Ten a year: the upper bar of a sewer crawler's lift, which is also the lower half of its electronics box. Sizes (y,z) from the rear axis at mid-width, y along the arm, mm.

- Rear: 10 mm bushes, tail ±12 wide. Front axis (213.9,−7.5): 8 mm bushes, ±13 wide.
- Mid-width leads: one through the rear axis, one behind the front; sealed M10x1 glands at y24 and y166.
- Strut: 15 thick, 5 mm pin at (136,6).
- Pivot block: lands the arm at both ends of its 23° swing, on top and rear wall.
- Lock stud M8 at (28,41.5), collar seat x38.5.
- Docking flanges, x±41: M3 (189,16.5),(177,4.5).
- Lid at z58: 82x176, M4 x±30,y22/172, 3 mm dowels x36,y27.5/166.5.
- Inside: M2.5 at x±24.5,y59/117; two units at y147, x−23/−1 and 8/30.
- Side sensor 16 mm (144,40); front gland M8, z42; rear valve M5, z48.
- 1 bar inside; 150 N on the head.

A bar with a box bolted on would need a second set of joints and seals, so the box is the bar. It is milled from a block of 6061-T6: the profile from both sides, then the room and the underside. Black anodising protects it.

Walls are 5 mm and the floor 8 mm. The floor carries the M2.5 threads, which are drilled about 6 mm deep and so stay blind and tight. The seal's groove runs in the middle of the wall and bends inward round the four lid screws, which stay outside it.

Two rails under the floor carry the strut's pin on either side of the strut. The tail is slotted 10.4 mm wide, so the rear lead runs through the pivot's middle and hardly changes length.

Two heels at the tail land on the block, one at each end of the travel. The lock's boss is simply a spot-faced seat in the thick rear corner.

The model, in build123d:

```python
"""Arm. The lift's upper bar, which is also the electronics box."""

import math
from build123d import *

SIDES = (1, -1)
UP, DOWN, FORE, AFT = (0, 0, 1), (0, 0, -1), (0, -1, 0), (0, 1, 0)
CUT = Mode.SUBTRACT
PITCH = {2: 0.4, 2.5: 0.45, 3: 0.5, 4: 0.7, 5: 0.8, 6: 1.0, 8: 1.25}
ARM_GLAND_D = 10
GROOVE_W = 2
GROOVE_DEEP = 1.15
TIGHT = 0.02
DOWEL_D, DOWEL_L, DOWEL_PROUD = 3, 8, 3  # ISO 2338
LEAD_IN = 0.4  # the chamfer at the mouth of a fitted hole
LIFT_L = 214
LIFT_ANGLE = 45
LIFT_RANGE = 23
BAR_SKEW = 2
TIP = (LIFT_L * math.cos(math.radians(BAR_SKEW)), -LIFT_L * math.sin(math.radians(BAR_SKEW)))
BUSH_D = 8
TRUNNION_SEAT_D = 10
BLOCK_TOP = 16
BLOCK_EAVES = 8
BLOCK_RIDGE_X = 20
FRONT_HEEL, REAR_HEEL = (-15, -23.5), (15.5, 24)
LOCK_R = 50
LOCK_ANGLE = 56
LOCK_D = 8
LOCK_THREAD_L = 10
LOCK_SEAT_X = 38.5
LOCK_COLLAR = (8.4, 16, 3)
STRUT_HEAD = (136, 6)
STRUT_PIN_D = 5
BOX_X, BOX_REAR, BOX_FRONT, BOX_CORNER, BOX_WALL = 41, 9, 185, 20, 5
BOX_UNDER = 12
BOX_FLOOR = 20
BOX_SEAM = 58
BOX_BEVEL = 8
SCALLOP_R = 11
SCALLOP_X = 32
SCALLOP_IN = 12
LID_SCREWS = [(s * 30, y) for s in SIDES for y in (BOX_REAR + 13, BOX_FRONT - 13)]
LID_DOWELS = [(36, y) for y in (BOX_REAR + 18.5, BOX_FRONT - 18.5)]
NOSE_AT, NOSE_R, TONGUE_X, TONGUE_R, TAIL_X, TAIL_R, FORK_GAP = (189, 4.5), 16.5, 13, 8.5, 12, 10.5, 5.2
RAIL_IN, RAIL_OUT, RAIL_FROM, RAIL_TO = 13, 18, 46, 150
ARM_FEEDS = (24, 166)
GLAND_Z = 42
STACK_Y = 88
STACK_HOLES = [(x, y) for x in (24.5, -24.5) for y in (29, -29)]
IMU_AT = (-12, 147)
DIGITISER_AT = (19, 147)
UNIT_SCREW_X = 11
SONAR_AT = (144, 40)
SONAR_D = 16
LOOP_PCD = 24
LOOP_HOLES = (90, 180, 45, -45)


def polar(r, angle):
    return (r * math.cos(math.radians(angle)), r * math.sin(math.radians(angle)))


def on(point, way):
    """The place at a point whose z looks along way."""
    return Plane(point, z_dir=way).location


def belt_line(circles, grow=0.0):
    """The closed line, anticlockwise, that is tangent to circles (u, v, radius); a negative radius is a hollow."""
    circles = [(Vector(u, v), r + grow) for u, v, r in circles]
    runs = []
    for (a, ra), (b, rb) in zip(circles, circles[1:] + circles[:1]):
        turn = math.atan2((b - a).Y, (b - a).X) + math.asin((ra - rb) / (b - a).length)
        out = Vector(math.sin(turn), -math.cos(turn))
        runs.append((a + out * ra, b + out * rb, Vector(-out.Y, out.X)))
    edges = []
    for (start, end, way), (following, _, _) in zip(runs, runs[1:] + runs[:1]):
        edges.append(Edge.make_line(start, end))
        if (following - end).length > 1e-6:
            edges.append(Edge.make_tangent_arc(end, way, following))
    return Wire(edges)


def belt(circles, grow=0.0):
    return Face(belt_line(circles, grow))


def corners(u0, u1, v0, v1, r):
    """The four corner circles of a rounded rectangle."""
    return [(u0 + r, v0 + r, r), (u1 - r, v0 + r, r), (u1 - r, v1 - r, r), (u0 + r, v1 - r, r)]


def outline(*points):
    """A polygon through (u, v) or, with a rounded corner, (u, v, radius)."""
    face = Face(Wire.make_polygon([p[:2] for p in points]))
    for u, v, r in (p for p in points if len(p) == 3):
        face = face.fillet_2d(r, [face.vertices().sort_by_distance((u, v, 0))[0]])
    return face


PLAN = Plane.XY
SIDE = Plane.YZ


def slab(plane, sketch, start, end, mode=Mode.ADD):
    """Extrudes a sketch between two distances from its plane."""
    extrude(plane.offset(start) * sketch, amount=end - start, dir=plane.z_dir, mode=mode)


def bevel_along(start, end, radius, way, mode=CUT):
    """What a 90 degree chamfer mill takes, its point going from start to end and its shank along way."""
    place, length = Plane(start, x_dir=Vector(end) - Vector(start), z_dir=way), (Vector(end) - Vector(start)).length
    slab(Plane(start, x_dir=place.y_dir, z_dir=place.x_dir), outline((0, 0), (radius, radius), (-radius, radius)), 0, length, mode)
    with Locations(place, place.shift_origin(end)):
        Cone(0, radius, radius, align=(Align.CENTER, Align.CENTER, Align.MIN), mode=mode)


def drilled(points, way, d, depth):
    """Holes from points on a face that looks along way."""
    with Locations(*[on(p, way) for p in points]):
        Cylinder(d / 2, depth, align=(Align.CENTER, Align.CENTER, Align.MAX), mode=CUT)


def tapped(points, way, d, depth):
    """Blind threads, drilled on for the tap's lead."""
    drilled(points, way, d, depth)
    drilled(points, way, d - PITCH[d], depth + 2.5 * PITCH[d])


def lead_in(points, way, d, size=LEAD_IN):
    with Locations(*[on(p, way) for p in points]):
        Cone(d / 2, d / 2 + size, size, align=(Align.CENTER, Align.CENTER, Align.MAX), mode=CUT)


def fitted(points, way, d, depth):
    """Holes for a pin, bush, bearing or seal."""
    drilled(points, way, d, depth)
    lead_in(points, way, d)


def fitted_across(x, y, z, d):
    """A fitted hole from x to -x, led in from both ends."""
    fitted([(x, y, z)], (1, 0, 0), d, 2 * x)
    lead_in([(-x, y, z)], (-1, 0, 0), d)


def dowel_seats(points, way):
    fitted(points, way, DOWEL_D - TIGHT, DOWEL_L - DOWEL_PROUD + 1)


def seal_groove(circles, face, way, grow=0.0):
    """An O-ring's groove along a belt line, in the face at z that looks up (1) or down (-1)."""
    slab(PLAN, belt(circles, grow + GROOVE_W / 2) - belt(circles, grow - GROOVE_W / 2), face, face - way * GROOVE_DEEP, CUT)


def at_z(spots, z):
    return [(u, v, z) for u, v, *_ in spots]


def box_room(front_wall):
    """The inside of arm or lid, which dodges the four corner screws."""
    r, hollow = 6.5, SCALLOP_R + BOX_WALL
    side = BOX_X - BOX_WALL - r
    quarter = lambda wall: [(side, 34.5, r), (SCALLOP_X, SCALLOP_IN, -hollow), (9.3, wall + r, r)]  # x, in from the end, radius
    right = [(x, BOX_REAR + y, r) for x, y, r in quarter(BOX_WALL)[::-1]] + [(x, BOX_FRONT - y, r) for x, y, r in quarter(front_wall)]
    return right + [(-x, y, r) for x, y, r in right[::-1]]


BOX_ROOM = box_room(BOX_WALL)


def in_arm(y, z, lift=0):
    """A point about the pivot, as the arm sees it when it is lowered by so much."""
    return polar(math.hypot(y, z), math.degrees(math.atan2(z, -y)) - LIFT_ANGLE - BAR_SKEW + lift)


LOOP_SCREWS = [(NOSE_AT[0] + u, NOSE_AT[1] + v) for u, v in (polar(LOOP_PCD / 2, a) for a in LOOP_HOLES[:2])]
IMU_SCREWS, DIGITISER_SCREWS = ([(x + s * UNIT_SCREW_X, y) for s in SIDES] for x, y in (IMU_AT, DIGITISER_AT))
ARM_BEVELS = {s: (*((s * (BOX_X + 1), y, BOX_UNDER + BOX_BEVEL + 1) for y in (0, RAIL_TO)), BOX_BEVEL + 1) for s in SIDES}
BOX_PLAN = corners(-BOX_X, BOX_X, BOX_REAR, BOX_FRONT, BOX_CORNER)
LOCK_AT = polar(LOCK_R, LOCK_ANGLE)

nose_top = NOSE_AT[1] + NOSE_R
root, toe = (in_arm(y, BLOCK_TOP, LIFT_RANGE) for y in FRONT_HEEL)
rear_heel = [(*in_arm(y, BLOCK_EAVES + r), r) for y, r in zip(REAR_HEEL[::-1], (1, -5.1))]
with BuildPart() as arm:
    slab(PLAN, belt(BOX_PLAN), BOX_UNDER, BOX_SEAM)
    slab(SIDE, outline((BOX_REAR, BOX_UNDER), (BOX_REAR + BOX_BEVEL, BOX_UNDER), (BOX_REAR, BOX_UNDER + BOX_BEVEL)), -BOX_X, BOX_X, CUT)
    slab(SIDE, belt([(155, BOX_UNDER, 0), (161, BOX_UNDER - 6, -6), (*NOSE_AT, NOSE_R), (155, nose_top, 0)]), -BOX_X, BOX_X)
    slab(SIDE, belt([(*NOSE_AT, NOSE_R), (*TIP, TONGUE_R)]), -TONGUE_X, TONGUE_X)
    slab(SIDE, belt([(0, 0, TAIL_R), (*toe, 0), (toe[0], 40, 0), (BOX_REAR, 40, 0), (BOX_REAR - 6, 27, -6), *rear_heel]), -TAIL_X, TAIL_X)
    slab(SIDE, outline(root, toe, (toe[0], BOX_UNDER), (BOX_REAR + BOX_BEVEL, BOX_UNDER)), -BLOCK_RIDGE_X, BLOCK_RIDGE_X)
    for s in SIDES:
        slab(PLAN, belt(corners(*sorted((s * RAIL_IN, s * RAIL_OUT)), RAIL_FROM, RAIL_TO, 2)), 0, BOX_UNDER)
        bevel_along(*ARM_BEVELS[s], DOWN)
        tapped([(s * BOX_X, y, z) for y, z in LOOP_SCREWS], (s, 0, 0), 3, 6)
    slab(PLAN, belt(BOX_ROOM), BOX_FLOOR, BOX_SEAM, CUT)
    seal_groove(BOX_ROOM, BOX_SEAM, 1, BOX_WALL / 2)
    tapped(at_z(LID_SCREWS, BOX_SEAM), UP, 4, 8.2)
    dowel_seats(at_z(LID_DOWELS, BOX_SEAM), UP)
    fitted_across(TAIL_X, 0, 0, TRUNNION_SEAT_D)
    fitted_across(TONGUE_X, *TIP, BUSH_D)
    fitted([(-RAIL_OUT, *STRUT_HEAD)], (-1, 0, 0), STRUT_PIN_D - TIGHT, 2 * RAIL_OUT)
    drilled([(0, BOX_FRONT, GLAND_Z)], AFT, 8, BOX_WALL)
    # The ways of both leads, the lock's seat, and the seats of what the box holds
    slab(PLAN, belt(corners(-FORK_GAP, FORK_GAP, -20, 44, 4.2)), -20, BOX_UNDER, CUT)
    slab(PLAN, belt(corners(-FORK_GAP, FORK_GAP, ARM_FEEDS[1] - 8, NOSE_AT[0], 4.2)), -20, BOX_UNDER, CUT)
    drilled([(BOX_X, *LOCK_AT)], (1, 0, 0), LOCK_COLLAR[1] + 1, BOX_X - LOCK_SEAT_X)
    tapped([(LOCK_SEAT_X, *LOCK_AT)], (1, 0, 0), LOCK_D, LOCK_THREAD_L + 2)
    drilled([(0, y, BOX_FLOOR) for y in ARM_FEEDS], UP, ARM_GLAND_D, BOX_FLOOR - BOX_UNDER)
    tapped(at_z([(x, STACK_Y + y) for x, y in STACK_HOLES] + IMU_SCREWS + DIGITISER_SCREWS, BOX_FLOOR), UP, 2.5, 5)
    drilled([(BOX_X, *SONAR_AT)], (1, 0, 0), SONAR_D, BOX_WALL + 3)
    drilled([(0, BOX_REAR, BOX_SEAM - 10)], FORE, 5, BOX_WALL)

result = arm.part
```
